Two exchangeable forks hang by hooks on the upper bar of a truck's fork frame. Design that bar.

- Hooks to ISO 2328 class 2: they grip a lip 16 mm thick on the bar's top front edge.
- Each fork is 100 mm wide. Users set the forks 610, 450 or 290 mm apart, centre to centre.
- A latch pin in each hook drops into the bar to hold these positions. Its tip is 10 mm thick, enters 10 mm deep, and lies 12 mm ahead of the bar's rear face.
- The forks must not slide off the ends, but must come off for exchange. Each fork also hooks under the frame's lower bar, where a screw and washer at each end stop it too.
- 1500 kg at 600 mm ahead of the forks pulls each hook forward with about 13 kN and down with 8 kN.
- The frame's web is welded under the bar. Two hinge lugs, which carry the frame, are welded to the bar's rear face, 110 mm to each side of the middle.

Build rate: 40 a year.

The hooks set the lip, and the forks' overhang past the lugs sets the rest of the section. I start from S355 flat bar, 90 x 40 mm, and mill a step 24 mm wide and 13 deep along the top. That leaves the 16 mm lip at the front. A hook 100 mm wide pulls on it with 13 kN at about half its height: roughly 20 MPa of bending. The bar itself works harder. At the widest setting a fork hangs 195 mm outside its lug, so the 13 kN bend the bar forward with 2.5 kN m: about 120 MPa at its rear face, and about 150 MPa with the 8 kN down. S355 of this thickness yields at 345 MPa, so the section holds even without the web's help. S355 welds without trouble.

The bar is 830 mm long. At the widest setting the forks' outer sides are 355 mm from the middle, which leaves 60 mm at each end for a stop. There, 370 mm out, an M10 thread takes a screw whose head blocks the hook; with this screw and the lower bar's stop out and the latch pin lifted, the fork slides off.

Six holes of 10.5 mm lie in the milled step, at 145, 225 and 305 mm on each side. They are 12 mm deep before the drill's cone, so the latch pins drop fully home.

CAD program (build123d, mm):

```python
"""Top bar."""

from math import radians, tan
from build123d import *

BAR_T = 40
LIP_T = 16
LIP_H = 13
TOP_BAR_L = 830
TOP_BAR_H = 90
FORK_X = 305
FORK_W = 100
FORK_STOP_X = FORK_X + FORK_W / 2 + 15
PITCH = {3: 0.5, 4: 0.7, 5: 0.8, 6: 1, 8: 1.25, 10: 1.5, 12: 1.75, 16: 2, 20: 2.5, 24: 3}  # ISO 261, coarse
CUT = Mode.SUBTRACT
SIDES = (1, -1)


def level(z=0):
    """Sketches in x and y, and looks up."""
    return Plane.XY.offset(z)


def flank(x=0):
    """Sketches in y and z, and looks toward +x."""
    return Plane.YZ.offset(x)


def pm(size, about=0):
    return (about + size, about - size)


def figure(plane, corners):
    """A sketch through the corners (u, v) or (u, v, radius)."""
    with BuildSketch(plane) as sketch:
        Polygon(*[c[:2] for c in corners], align=None)
        for u, v, r in (c for c in corners if len(c) > 2 and c[2]):
            fillet(sketch.vertices().sort_by_distance((u, v, 0))[0], r)
    return sketch.sketch


def pad(plane, corners, height, mode=Mode.ADD):
    extrude(figure(plane, corners), amount=height, dir=plane.z_dir, mode=mode)


def plate(plane, corners, t):
    """Stock of thickness t, half on each side of the plane."""
    pad(plane.offset(-t / 2), corners, t)


def turned(profile, plane=Plane.XY, mode=Mode.ADD):
    """A profile of (radius, height), revolved about the plane's normal."""
    section = Plane(origin=plane.origin, x_dir=plane.x_dir, z_dir=-plane.y_dir)
    revolve(figure(section, profile), Axis(plane.origin, plane.z_dir), mode=mode)


def tapped(plane, spots, d, depth):
    """Blind threads into the face that the plane lies on; the core drill goes three pitches deeper."""
    core, floor = (d - PITCH[d]) / 2, -depth - 3 * PITCH[d]
    for spot in spots:
        turned([(0, 0), (d / 2, 0), (d / 2, -depth), (core, -depth), (core, floor), (0, floor - core / tan(radians(59)))], shifted(plane, *spot), CUT)


def shifted(plane, u, v, w=0):
    return Plane(origin=plane.from_local_coords((u, v, w)), x_dir=plane.x_dir, z_dir=plane.z_dir)


def piece(builder):
    return builder.part.solid()


def fork_bar(length, height):
    """A bar with the lip of ISO 2328 class 2 along its top front edge."""
    plate(flank(), [(0, -height), (BAR_T, -height), (BAR_T, 0), (BAR_T - LIP_T, 0), (BAR_T - LIP_T, -LIP_H), (0, -LIP_H)], length)


LATCH_Y = 12

with BuildPart() as bar:
    fork_bar(TOP_BAR_L, TOP_BAR_H)
    for x in [s * u for s in SIDES for u in (FORK_X - 160, FORK_X - 80, FORK_X)]:  # for the forks' latch pins
        turned([(0, 0), (5.25, 0), (5.25, -12), (0, -15)], shifted(level(-LIP_H), x, LATCH_Y), CUT)
    tapped(level(-LIP_H), [(x, LATCH_Y) for x in pm(FORK_STOP_X)], 10, 23)  # screws that keep the forks on the bar

result = piece(bar)
```
